This panel covers the top of a wing's outer left bay (left as seen from ahead of the aircraft), ahead of the aileron. Two are needed a year.

The datum is the inboard leading edge; x runs outboard, y aft, and z up from the chord plane.

- Cover x 0 to 942 mm. The full wing chord falls from 673 to 590 mm, and the leading edge moves 83 mm aft.
- Follow an upper surface that rises to 10 % of chord at 32 % of chord.
- Rest on three 4.76 mm metal ribs starting at x 0, 469 and 937 mm.
- Meet a removable lower skin at the chord plane.
- Clear the aileron's 24 mm nose radius, centred at y 523, z 12.5 mm.
- Leave the 2 mm gap to the next skin inboard free.
- Carry suction of 1.5 kPa; spars inside take the wing loads.
- Work from -10 to +40 °C.

Only air loads reach this panel, and two a year cannot pay for an expensive mould. It is vacuum-formed in ABS over a male tool, trimmed and painted.

The wall is 2.2 mm. The shape is an open half-section that ends at the chord plane, so it lifts off the tool and meets the lower skin edge to edge. No screw holes are needed, because this skin stays bonded while the lower one comes off.

The rear edge stops at y 507 mm. It reaches over the aileron's nose and still leaves more than 2 mm of air gap.

ABS moves about 57 × 10⁻⁶ per kelvin more than the aluminium below it. Over 942 mm and the 30 K from a 20 °C workshop down to -10 °C that is 1.6 mm, so the panel lies on an elastic bond.

CAD program (CadQuery, mm):

```python
"""Tip skin upper left.

The origin is the leading edge at the wing's root, y aft and z up from the chord plane. This panel lies on negative x:
the brief's datum is at (-2950, 227, 0), and outboard is -x.
"""

import cadquery as cq

BUTT = 0.15                                   # bond line between trimmed edges
PLATE = 4.76
SKIN = 2.2
Z = cq.Vector(0, 0, 1)
WING_FOIL = (((0, 0), (0.002, 0.045), (0.1, 0.1), (0.32, 0.1)), ((0.32, 0.1), (0.55, 0.1), (0.8, 0.05), (1, 0)))
KINK_X, KINK_SWEEP, KINK_CHORD, TIP_CHORD = 2950, 227, 673, 590
STRIPS = 24                                   # a skin is ruled in so many strips to each curve of its aerofoil
FLAP_CHORD = 150
SHROUD = -16
FLAP_LENGTH, FLAP_FLOAT = 446, 4              # each half is pinned beside the middle rib; its far end slides on the tube
HINGE_GAP = 2.2

BAY = FLAP_LENGTH + 3 * PLATE + 2 * HINGE_GAP + FLAP_FLOAT
TIP_X = KINK_X + 2 * BAY + PLATE
TRAILING_EDGE = KINK_SWEEP + KINK_CHORD
AILERON_Y = TRAILING_EDGE - FLAP_CHORD


def bezier(p, t):
    return p[0] * (1 - t) ** 3 + p[1] * (3 * t * (1 - t) ** 2) + p[2] * (3 * t * t * (1 - t)) + p[3] * t ** 3


def heading(p, t):
    return ((p[1] - p[0]) * (1 - t) ** 2 + (p[2] - p[1]) * (2 * t * (1 - t)) + (p[3] - p[2]) * (t * t)).normalized()


def through(q):
    """Control points of the chain of cubics that passes through the points q, three steps to a cubic."""
    out = [q[0]]
    for a, b, c, d in (q[k:k + 4] for k in range(0, len(q) - 1, 3)):
        out += [(a * -5 + b * 18 - c * 9 + d * 2) * (1 / 6), (a * 2 - b * 9 + c * 18 - d * 5) * (1 / 6), d]
    return out


def chain(points):
    return [cq.Edge.makeBezier(points[k:k + 4]) for k in range(0, len(points) - 1, 3)]


def inset_curves(curves, wall):
    """Control points of one side of an aerofoil, a wall further in."""
    spots = [(curves[0], t) for t in (0, 0.1, 0.2, 0.3, 0.3 + 0.7 / 3, 1 - 0.7 / 3)] + [(curves[1], k / 3) for k in range(4)]
    return through([bezier(c, t) + heading(c, t).cross(Z) * wall for c, t in spots])


def in_strips(line):
    return through([bezier(line[k:k + 4], t / (3 * STRIPS)) for k in (0, 3, 6) for t in range(3 * STRIPS)] + line[-1:])


def panel_body(stations, wall=0, past=0):
    """Half of a straight-tapered panel through two (x, curves), reaching a little beyond its chord plane."""
    a, b = ([cq.Vector(x, p.x, p.y) for p in inset_curves(curves, wall)] for x, curves in stations)
    beyond, wires = past / abs(b[0].x - a[0].x), []
    for share in (-beyond, 1 + beyond):
        line = [p + (q - p) * share for p, q in zip(a, b)]
        foot = [line[-1], cq.Vector(line[0].x, line[-1].y + 3, -8), cq.Vector(line[0].x, line[0].y - 0.5, -8), line[0]]
        wires.append(cq.Wire.assembleEdges(chain(in_strips(line)) + [cq.Edge.makeLine(p, q) for p, q in zip(foot, foot[1:])]))
    return cq.Workplane(obj=cq.Solid.makeLoft(wires, True))


def wing_curves(chord):
    nose = TRAILING_EDGE - chord
    return [[cq.Vector(nose + u * chord, v * chord, 0) for u, v in curve] for curve in WING_FOIL]


stations = [(-KINK_X, wing_curves(KINK_CHORD)), (-TIP_X, wing_curves(TIP_CHORD))]
end = AILERON_Y + SHROUD

trim = (
    cq.Workplane("XY")
    .box(10000, end + 5000, 500 - BUTT / 2, centered=False)
    .translate((-5000, -5000, BUTT / 2))
)

result = panel_body(stations).intersect(trim).cut(panel_body(stations, SKIN, past=5))
```
